Background: the white shin of a toy robot carries a black armour cap over the knee. It bears no drive load, but takes the knock when the toy falls against a step or another toy; on a flat floor the toes and the hands or chest land first.

Interfaces, from the robot's centreline, the floor, and the upright plane through hip and ankle:
- The shin's front is a curved ABS skin, 1.2 mm thick. Round height 69 it is about 19.3 mm ahead at its middle and falls away to both sides.
- It has two holes of 2.5 mm, 30.9 mm out, at heights 63.5 and 74.5. They run straight back.

Needs:
- Covers the knee over at least 20 × 28 mm.
- Clearly raised, with some relief.
- No thin or sharp edges, and nothing that turns or slips once fitted.
- 100,000 a year.

A fall against a step lands on the crown, so the cap must bear on the shin and not just on its fixings. Most of its rim is cut to the shin's own curve with 0.04 mm of gap, so the knock goes into the skin where they touch.

It is an ABS moulding, black throughout, which bonds to the shin. Two 2.4 mm pegs go through the holes; two of them stop it from turning while the bond sets.

The dome measures about 23 × 32 mm and is hollowed to a 1.4 mm wall, so the face doesn't sink. Its crown is about 4 mm ahead of the shin. Three bars, 13 × 2.6 mm, stand another 0.7 mm proud for relief.

Following the shin all the way round its sides would run the edge out to a feather, which breaks and is hard to fill. So the edge ends on a flat land 15 mm ahead of the datum plane. On the outer side, where the cap reaches furthest round the shin, that leaves the edge up to about 3 mm clear of the skin over some 20 mm of its length. The rest of the rim has to take the knock and the bond.

CAD program (CadQuery, mm):

```python
"""Right knee guard."""

import cadquery as cq
from math import cos, hypot, radians, sin, tan

DRAFT = 1.5  # degrees, on outer walls
TRIM_PEG_D = 2.4
# height, x from, x to, depth of the front, fullness
LEG = [(29, 12.3, 44, 17.8, .74), (42, 10.4, 45.3, 18.6, .72), (52, 9.6, 46, 19, .72), (62, 10.2, 46, 19.3, .72), (72, 12, 44.8, 19.3, .72), (80, 13.5, 42.4, 19, .74),
       (88, 15, 40, 18.8, .76), (96, 17, 38.9, 18.3, .76), (102, 19.5, 38.3, 15.3, .72), (106.5, 23, 37, 9.5, .66), (108.7, 27.5, 34.5, 3, .6)]
KNEE, KNEE_W, KNEE_H = (30.9, 69), 23.4, 32.6
KNEE_CROWN = [(9, 1), (15, .99), (19, .95), (21.4, .82), (22.9, .56), (23.5, .25)]  # forward, share of the outline
KNEE_RIB_PITCH, KNEE_PEG_PITCH, KNEE_LAND = 5.5, 11, 15


def arch(a, b, rise, fullness, slope=0):
    """Half a section from a to b. Fullness 0.55 is an ellipse and 1 nearly square; slope is the draft at its feet."""
    middle, half = (a + b) * 0.5, (b - a) * 0.5
    tuck = half.normalized() * (slope * fullness * rise.Length)
    tangents = [(rise * fullness + tuck) * 6, (half - tuck) * (6 * fullness), (tuck - rise * fullness) * 6]
    return cq.Edge.makeSpline([a, middle + rise, b], tangents=tangents, parameters=[0, .5, 1], scale=False)


def evened(rows, count):
    """Rows at even steps, on curves that pass through the given ones and never overshoot them."""
    steps = [hypot(b[0] - a[0], max(abs(v - u) for u, v in zip(a[1:], b[1:]))) for a, b in zip(rows, rows[1:])]
    rates = [[(v - u) / h for u, v in zip(a, b)] for a, b, h in zip(rows, rows[1:], steps)]
    slopes = [rates[0], *([2 * p * q / (p + q) if p * q > 0 else 0 for p, q in zip(a, b)] for a, b in zip(rates, rates[1:])), rates[-1]]
    run, out = [0], []
    for step in steps:
        run.append(run[-1] + step)
    for i in range(count):
        s = i * run[-1] / (count - 1)
        k = min(sum(r <= s for r in run), len(steps)) - 1
        t, h = (s - run[k]) / steps[k], steps[k]
        out.append([(1 + 2 * t) * (1 - t) ** 2 * a + t * (1 - t) ** 2 * h * p + t * t * (3 - 2 * t) * b + t * t * (t - 1) * h * q for a, b, p, q in zip(rows[k], rows[k + 1], slopes[k], slopes[k + 1])])
    return out


def stations(rows, inward, inset, count, first, last):
    """Even rows from first to last on the surface that lies inset below the given one; inward is the sign of each size."""
    fine = evened(rows, 300)
    places = [row[0] for row in fine]

    def size(s, column):
        k = min(max(sum(place <= s for place in places), 1), len(fine) - 1)
        return fine[k - 1][column] + (fine[k][column] - fine[k - 1][column]) * (s - places[k - 1]) / (places[k] - places[k - 1])

    def moved(s, column, sign):
        tries = [sign * size(s + inset * sin(radians(a)), column) + inset * cos(radians(a)) for a in range(-85, 86, 5)]
        return sign * (max(tries) if inset > 0 else min(tries)) if sign else size(s, column)

    spots = [first + (row[0] - places[0]) * (last - first) / (places[-1] - places[0]) for row in evened(rows, count)]
    return [(s, *(moved(s, k + 1, sign) for k, sign in enumerate(inward))) for s in spots]


def leg_body(count=24):
    """The front of the leg. It reaches a little past its seam, and its end faces are drafted."""
    sink, slope, wires = 1, tan(radians(DRAFT)), []
    for k, (z, x0, x1, depth, fullness) in enumerate(stations(LEG, (1, -1, -1, 0), 0, count, LEG[0][0], LEG[-1][0])):
        tilt = slope * (1 - 2 * k / (count - 1))
        start, end = cq.Vector(x0, sink, z - tilt * sink), cq.Vector(x1, sink, z - tilt * sink)
        rise = cq.Vector((x0 + x1) / 2, -depth, z + tilt * depth) - (start + end) * 0.5
        wires.append(cq.Wire.assembleEdges([arch(start, end, rise, fullness, slope), cq.Edge.makeLine(end, start)]))
    return cq.Solid.makeLoft(wires)


def knee_dome(inset=0):
    x, z = KNEE
    rows = [(depth, x - share * KNEE_W / 2, x + share * KNEE_W / 2, z - share * KNEE_H / 2, z + share * KNEE_H / 2, .6) for depth, share in KNEE_CROWN]
    wires = []
    for depth, x0, x1, z0, z1, fullness in stations(rows, (1, -1, 1, -1, 0), inset, 14, rows[0][0] - inset, rows[-1][0] - inset):
        a, b = cq.Vector(x0, -depth, (z0 + z1) / 2), cq.Vector(x1, -depth, (z0 + z1) / 2)
        rise = cq.Vector(0, 0, (z1 - z0) / 2)
        wires.append(cq.Wire.assembleEdges([arch(a, b, rise, fullness), arch(b, a, rise * -1, fullness)]))
    return cq.Solid.makeLoft(wires)


def make_left_knee_guard():
    x, z = KNEE
    dome = knee_dome()

    # ribs that follow the front of the dome and stand proud of it
    foot = cq.Sketch().rect(13.4, 3).vertices().fillet(1.2)
    top = cq.Sketch().rect(12.6, 2.2).vertices().fillet(.8)
    rib = (
        cq.Workplane("XZ", origin=(x, -12, z))
        .placeSketch(foot, top.moved(cq.Location(cq.Vector(0, 0, 20))))
        .loft(ruled=True)
    )
    ribs = (
        rib.union(rib.translate((0, 0, -KNEE_RIB_PITCH)))
        .union(rib.translate((0, 0, KNEE_RIB_PITCH)))
        .intersect(cq.Workplane(obj=dome.translate(cq.Vector(0, -.7, 0))))
    )

    behind = cq.Workplane("XZ", origin=(0, -KNEE_LAND, 0)).rect(600, 600).extrude(-150)
    pegs = (
        cq.Workplane("XZ", origin=(x, -16.8, z))
        .pushPoints([(0, -KNEE_PEG_PITCH / 2), (0, KNEE_PEG_PITCH / 2)])
        .circle(TRIM_PEG_D / 2)
        .extrude(22.4 - 16.8)
    )

    return (
        cq.Workplane(obj=dome)
        .union(ribs)
        .cut(cq.Workplane(obj=knee_dome(1.4)))
        .cut(cq.Workplane(obj=leg_body().translate(cq.Vector(0, -.04, 0))))
        .cut(behind)  # a land in place of a feather edge
        .union(pegs)
    )


result = make_left_knee_guard().mirror("YZ")
```
